Three status lights on a drone's circuit board have to show as three dots in its roof, about 13 mm higher. Dimensions in mm, with z up from the ground and y forward from the drone's origin; everything lies on the centreline.

- Lights at y -18.2, -14.1 and -10.0 on a board whose top is at z 33.8. Keep 1.4 above the board free for them.
- Roof holes of 2.4 over each light. The roof's centre is at z 46.3 at y -20 and 47.1 at y -5; the dots finish flush.
- Mounting face under the roof at z 44.8, with pegs of 1.6 at y -21.4 and -6.8.
- Must survive being pressed by a finger.
- One a drone, 200,000 a year.

Clear PC carries the light and is tough enough for a finger on the dots. One moulding with three rods replaces three loose pins that would each need placing and fixing.

The rods join in a bar 18.4 x 4.6 x 1.2 mm, which lies against the mounting face. Its two 1.7 mm holes fit the pegs; once these are melted over, their heads take the finger's push. Above the bar the rods are 2.3 mm, 0.1 less than the roof holes, and are cut to the roof's shape. Below it they taper to 2.0 mm at z 35.2, just clear of the lights; the 0.6° taper lets them leave the mould.

The mould parts at the bar and is polished, since a rough rod scatters light. The shared bar lets a little light leak from one dot to the next, which I accept for status lights.

The model, in FreeCAD:

```python
"""Light guide."""

import math
import FreeCAD as App
import Part
from FreeCAD import Vector

RIB_DRAFT = 0.6  # ribs, bosses and bores
CROWN_Z = 49.5
ROOF = [(-51, 38.6, 0.5, 1.6, 5), (-49, 41.3, 0.8, 2.0, 6), (-46, 43.2, 1.1, 2.4, 7), (-41, 44.5, 1.3, 2.6, 8), (-33, 45.4, 1.3, 2.5, 8),
        (-20, 46.3, 1.2, 2.0, 7), (-5, 47.1, 1.0, 1.4, 6), (11, 47.6, 0.9, 1.0, 5.2), (27, 47.9, 0.8, 0.9, 5), (43, 47.7, 0.8, 0.8, 5),
        (56, 47.1, 0.8, 0.7, 5), (66, 46.1, 0.8, 0.6, 5), (72, 45.1, 0.7, 0.6, 5), (76, 44.0, 0.6, 0.6, 5)]
BAND, RIDGE = 10.7, (12.3, 13.3)  # half width of the centre band; flat top of the ridge
DOT_Y, DOT_PITCH, DOT_D = -14.1, 4.1, 2.4
DOTS = [DOT_Y + k * DOT_PITCH for k in (-1, 0, 1)]
GUIDE_Z, GUIDE_PEGS = 44.8, [(0, DOTS[0] - 3.2), (0, DOTS[-1] + 3.2)]  # height of the mounting face, on which the bar's top lies; places of the two pegs
TAB = 1.2
PEG_D = 1.6
FLIGHT = (28.0, 52.0, 0.8)
FLIGHT_Z = 33.0
FLIGHT_TOP = FLIGHT_Z + FLIGHT[2]


def lean(height, draft=RIB_DRAFT):
    return abs(height) * math.tan(math.radians(draft))


def pin(at, d, tip, root):
    """A boss or core pin of diameter d at its tip; it thickens toward its root."""
    return Part.makeCone(d / 2, d / 2 + lean(root - tip), root - tip, Vector(at[0], at[1], tip))


def bore(at, d, z0, z1):
    return Part.makeCylinder(d / 2, z1 - z0, Vector(at[0], at[1], z0))


def roof_section(y, z, ridge, near, far):
    top, edge = z + ridge - 0.45, RIDGE[1] + 0.5

    def fall(x):
        return (x - edge) * (near * (32 - x) / (20 - edge) + far * (x - 20) / (32 - edge)) / 12

    shoulder = [(x, top - fall(x)) for x in (edge, 20, 32)]
    half = [(BAND, z - 0.3), (RIDGE[0], z + ridge), (RIDGE[1], z + ridge), shoulder[0]]

    def side(s):
        edges = [Part.LineSegment(Vector(s * p[0], y, p[1]), Vector(s * q[0], y, q[1])).toShape() for p, q in zip(half, half[1:])]
        curve = Part.BSplineCurve()
        curve.interpolate([Vector(s * x, y, high) for x, high in shoulder])
        edges.append(curve.toShape())
        edges.append(Part.LineSegment(Vector(s * 32, y, shoulder[-1][1]), Vector(s * 32, y, 20)).toShape())
        return edges

    crown = Part.Arc(Vector(-BAND, y, z - 0.3), Vector(0, y, z), Vector(BAND, y, z - 0.3)).toShape()
    base = Part.LineSegment(Vector(32, y, 20), Vector(-32, y, 20)).toShape()
    return Part.Wire([crown] + side(1) + [base] + side(-1)[::-1])


def roof():
    """All that lies under the cover's ridged top."""
    return Part.makeLoft([roof_section(*row) for row in ROOF], True, False, False, 8)


def make_light_guide():
    """Three clear rods on a bar; they lead the light of the board's LEDs to the dots."""
    y0, y1 = GUIDE_PEGS[0][1] - 1.9, GUIDE_PEGS[1][1] + 1.9
    guide = Part.makeBox(4.6, y1 - y0, TAB, Vector(-2.3, y0, GUIDE_Z - TAB))
    for at in GUIDE_PEGS:
        guide = guide.cut(bore(at, PEG_D + 0.1, GUIDE_Z - TAB, GUIDE_Z))
    cover = roof()
    rods = []
    for y in DOTS:
        rods.append(bore((0, y), DOT_D - 0.1, GUIDE_Z, CROWN_Z).common(cover))
        rods.append(pin((0, y), 2, FLIGHT_TOP + 1.4, GUIDE_Z - TAB))
    return guide.multiFuse(rods).removeSplitter()


result = make_light_guide()
Part.show(result)
```
